A small stream of air, bled from a robot vacuum's fan, blows dust out from along the skirting. This part turns that air from a hose out through the robot's left side.

Datum: robot's centre, x to its left, y to its rear, floor z = 0. The hose comes down from above at x 124, y −88.5 and has a soft 4 mm bore. The air leaves toward +x through a slot in the bumper, 15 long and 13 high, centred at y −88.5, z 41.5. The bumper's outside is at x 145 there, and it moves back 4 mm when it is hit, so stay inside x 136.

One boss for a 2.2 mm screw stands at x 129, y −78, its top at z 36.5. Pressure is low and there is no load beyond pushing the hose on. 150,000 a year.

The air has to turn a right angle in a small space, so the part is an elbow with its own foot. It is moulded in ABS, and one side core forms the outlet.

A spigot 5.2 mm across points up and holds the soft hose by stretch alone. Its 3 mm bore runs down into a chamber that opens sideways. The outlet is 5.6 mm wide and 5 mm high, level with the bumper's slot, and ends at x 133. The slot is longer than the outlet, so the bumper can move without covering it.

The bore has 7 mm² and the outlet 28 mm², so the air slows and spreads before it leaves. How far it still moves dust has to be tested.

A flat foot 1.6 mm thick reaches to the screw. It shares its underside with the body, so the part sits on one plane.

The part in FreeCAD (millimetres):

```python
"""Air jet. An elbow that turns the fan's bleed air out through the bumper."""

import math

import FreeCAD as App
import Part
from FreeCAD import Vector

DRAFT = 0.5
SMALL = 2.2  # thread-forming screws
CLEAR = {SMALL: 2.5}
JET = (-88.5, 41.5, 15, 13)
NOZZLE_AT, NOZZLE_SCREW = (124, JET[0]), (129, -78)


def rect(x0, x1, y0, y1, r, level):
    up = Vector(0, 0, 1)
    return Part.Wire([
        Part.makeLine(Vector(x0 + r, y0, level), Vector(x1 - r, y0, level)),
        Part.makeCircle(r, Vector(x1 - r, y0 + r, level), up, 270, 360),
        Part.makeLine(Vector(x1, y0 + r, level), Vector(x1, y1 - r, level)),
        Part.makeCircle(r, Vector(x1 - r, y1 - r, level), up, 0, 90),
        Part.makeLine(Vector(x1 - r, y1, level), Vector(x0 + r, y1, level)),
        Part.makeCircle(r, Vector(x0 + r, y1 - r, level), up, 90, 180),
        Part.makeLine(Vector(x0, y1 - r, level), Vector(x0, y0 + r, level)),
        Part.makeCircle(r, Vector(x0 + r, y0 + r, level), up, 180, 270),
    ])


def narrowing(length):
    return length * math.tan(math.radians(DRAFT))


def prism(x0, x1, y0, y1, r, a, b):
    """The rounded rectangle drawn from level a to level b, narrowing by draft."""
    t = narrowing(abs(b - a))
    return Part.makeLoft([rect(x0, x1, y0, y1, r, a),
                          rect(x0 + t, x1 - t, y0 + t, y1 - t, r - t, b)], True, True)


(x, y), z = NOZZLE_AT, JET[1]
sx, sy = NOZZLE_SCREW

body = prism(x - 4, x + 9, y - 4.5, y + 4.5, 1, z - 5, z + 3.5)

# Screw tab, its inner end buried in the body
tab = Part.makeBox(7, 7, 1.6, Vector(sx - 3.5, sy - 7, z - 5))
tab = tab.fuse(Part.makeCylinder(3.5, 1.6, Vector(sx, sy, z - 5))).removeSplitter()

spigot = Part.makeCone(5.2 / 2, 5.2 / 2 - narrowing(6), 6, Vector(x, y, z + 3))

# Outlet, drawn in (y, z) and turned to run along X
outlet = prism(y - 2.8, y + 2.8, z - 3.2, z + 1.8, 0.6, x + 9, x - 2.2)
to_x = App.Placement(Vector(0, 0, 0), App.Rotation(Vector(1, 1, 1), 120))
outlet = outlet.transformed(to_x.toMatrix())

inlet = Part.makeCone(3 / 2 - narrowing(8), 3 / 2, 8, Vector(x, y, z + 1))
screw_hole = Part.makeCylinder(CLEAR[SMALL] / 2, 6, Vector(sx, sy, z - 6))

result = body.fuse(tab).fuse(spigot).removeSplitter()
result = result.cut(outlet).cut(inlet).cut(screw_hole)
Part.show(result)
```
